Three identical ties hold a small robot's two side plates parallel, 232 mm apart between inner faces. Nine a year.

Each tie also backs a joint between two hull skins, 2 mm thick. The skins meet along the tie's centre line, and each needs a fixing 70 mm to either side of the robot's middle. They must come off often, with access from outside only.

On two of the ties stand hexagon posts for a board tray, 45 mm to each side of the middle, with M4 studs 7 mm long. The side plates are 4 mm thick and can be countersunk.

When one climbing lever takes half the robot's weight, 88 N acts 63 mm outside the plate's inner face. Upper and lower ties are 98 mm apart, so a tie sees about 57 N along its length. Height inside the hull is short: keep within 10 mm. The surroundings are dry and dusty.

The load is small; the threads set the section. I take 20 × 8 mm flat bar in 6061-T6, saw it, and mill the ends to 232 mm, because that length sets the distance between the plates.

Each end has two M4 threads, 10 deep and 11 mm apart across the width, so the bar can't turn on its plate. In the 8 mm thickness they keep 2 mm of metal above and below.

The 20 mm width gives each skin its own row of M3 threads, 5 mm from the joint and 70 from the middle. One skin can then come off while the other stays. Two M4 threads at 45 mm take the tray posts; at 8 mm, the bar is just thicker than their studs are long. All three bars get these holes, so there is one piece to make and no wrong place to fit it.

CAD program (OpenSCAD, mm):

```openscad
// Cross bar.

$fn = 96;

PLATE_X = 116;
BAR_W = 20;
BAR_T = 8;
BAR_ROW = 5;
BAR_END_SCREW = 5.5;
SKIN_SCREW_X = 70;
TRAY_POST_X = 45;
eps = 0.01;

// Sinks from z = 0 down to -depth.
module hole(d, depth) {
    translate([0, 0, -depth])
        cylinder(d = d, h = depth + eps);
}

module bar_blank() {
    difference() {
        cube([2 * PLATE_X, BAR_W, BAR_T], center = true);
        for (s = [-1, 1], t = [-1, 1])
            translate([s * PLATE_X, t * BAR_END_SCREW, 0])
                rotate([0, s * 90, 0])
                    hole(4, 10);
    }
}

module bar() {
    difference() {
        bar_blank();
        for (s = [-1, 1], t = [-1, 1])
            translate([s * SKIN_SCREW_X, t * BAR_ROW, BAR_T / 2])
                hole(3, BAR_T + eps);
        for (s = [-1, 1])
            translate([s * TRAY_POST_X, 0, BAR_T / 2])
                hole(4, BAR_T + eps);
    }
}

bar();
```
